The front flange carries a tweeter in its cabinet and is what the customer sees. Datum: its mounting face on the baffle.

- The baffle has a 75 mm hole and four M4 screws on a 92 mm circle, at 45 degrees to the sides. Heads are up to 8 mm across.
- The flange may cover a 95 mm square, and the grille is 15 mm in front.
- The horn comes through the middle. Its flat face is 73 mm across and 7 mm up. Around it runs a ledge of 78 mm, with its top 5.3 mm up and its underside 3.8 mm up, to which the flange is cemented. Notches 0.45 mm deep in the ledge's rim, in line with three of the screws, can set the flange square. In line with the fourth, the rim has a flat 0.6 mm deep.
- The tweeter weighs 7.5 N, acting 35 mm behind the datum.

Black, indoors, 20,000 a year.

A round flange would need about 100 mm to enclose the screw holes, so I use an 86 mm square with its corners clipped to a 101 mm circle. That leaves 2.25 mm of plastic outside each 4.5 mm hole.

It is moulded in PC-ABS from a textured cavity, with 3 degrees of draft on the sides so that the texture releases. The front is crowned, from 2.8 mm at the corners to 7.3 mm at the bore. Solid, that would sink, so it is cored from behind to walls of about 2.4 mm. Over the ledge the front is thinner: 2 mm at the bore and 1.4 mm at the ledge's rim.

The 73.2 mm bore fits round the horn's face with 0.1 mm a side. The cement ring on the ledge is 2.4 mm wide. The weight makes 7.5 × 40 = 300 N mm there, only about 0.03 MPa.

Columns of 14.5 mm stand round the screws and meet the ledge's three notches and its flat. From the front, 10.5 mm pockets with 3 mm floors seat the heads and run out to the corners.

The model, in CadQuery:

```python
"""Flange. Cemented on the horn's ledge; the seam is the fine step round the flat face."""

from math import radians, tan
import cadquery as cq

MOUNT_Z = 53.5  # the face that lies on the baffle
WALL = 2
DRAFT = 1
TEXTURE_DRAFT = 3
PLAY = 0.2
M4_CLEAR = 4.5
BACK_T = 9
MAGNET_H = 15
PLATE_T = 5.5
PLATE_Z = BACK_T + MAGNET_H
SEAT_Z = PLATE_Z + PLATE_T
FACE_D = 73
LEDGE_D, LEDGE_H, LEDGE_T = 78, 29.3, 1.5
FLANGE_W, FLANGE_D, MOUNT_CIRCLE = 86, 101, 92
EDGE_T, SIDE_T, CROWN_T = 2.8, 5.6, 7.3
POCKET_D, POCKET_FLOOR_T, POCKET_FLOOR_R = 10.5, 3, 0.8
FLANGE_WALL = 2.4


def lean(height, angle=DRAFT):
    return height * tan(radians(angle))


def corners(circle, z=0):
    return cq.Workplane("XY", origin=(0, 0, z)).polarArray(circle / 2, 45, 360, 4)


def outline(inset=0):
    width = FLANGE_W - 2 * inset
    return cq.Sketch().rect(width, width).circle(rim - inset, mode="i")


bore, rim, seat = (FACE_D + PLAY) / 2, FLANGE_D / 2, SEAT_Z + LEDGE_H - MOUNT_Z

# Cored from behind, round the four screw seats
room_profile = (
    cq.Workplane("XZ")
    .polyline([
        (0, 0),
        (rim, 0),
        (rim, EDGE_T - FLANGE_WALL),
        (FLANGE_W / 2 - FLANGE_WALL - PLAY, seat - LEDGE_T + PLAY),
        (LEDGE_D / 2 + PLAY, seat),
        (0, seat),
    ])
    .close()
    .revolve(360, (0, 0), (0, 1))
)
screw_seats = (
    corners(MOUNT_CIRCLE)
    .circle(POCKET_D / 2 + WALL - lean(seat))
    .extrude(seat, taper=-DRAFT)
)
room = (
    cq.Workplane("XY")
    .placeSketch(outline(FLANGE_WALL))
    .extrude(seat, taper=DRAFT)
    .intersect(room_profile)
    .cut(screw_seats)
)

# The screw seats run out straight to the corners.
pockets = (
    corners(MOUNT_CIRCLE + POCKET_D, POCKET_FLOOR_T)
    .slot2D(2 * POCKET_D, POCKET_D)
    .extrude(CROWN_T, taper=-TEXTURE_DRAFT)
    .faces("<Z")
    .edges()
    .fillet(POCKET_FLOOR_R)
)

crown = (
    cq.Workplane("XZ")
    .moveTo(rim, EDGE_T)
    .threePointArc((FLANGE_W / 2, SIDE_T), (bore, CROWN_T))
    .lineTo(bore, 0)
    .lineTo(rim + WALL, 0)
    .close()
    .revolve(360, (0, 0), (0, 1))
)
flange = (
    cq.Workplane("XY")
    .placeSketch(outline())
    .extrude(CROWN_T, taper=TEXTURE_DRAFT)
    .intersect(crown)
    .cut(room)
    .cut(pockets)
    .cut(corners(MOUNT_CIRCLE).circle(M4_CLEAR / 2).extrude(CROWN_T))
)

result = flange
```
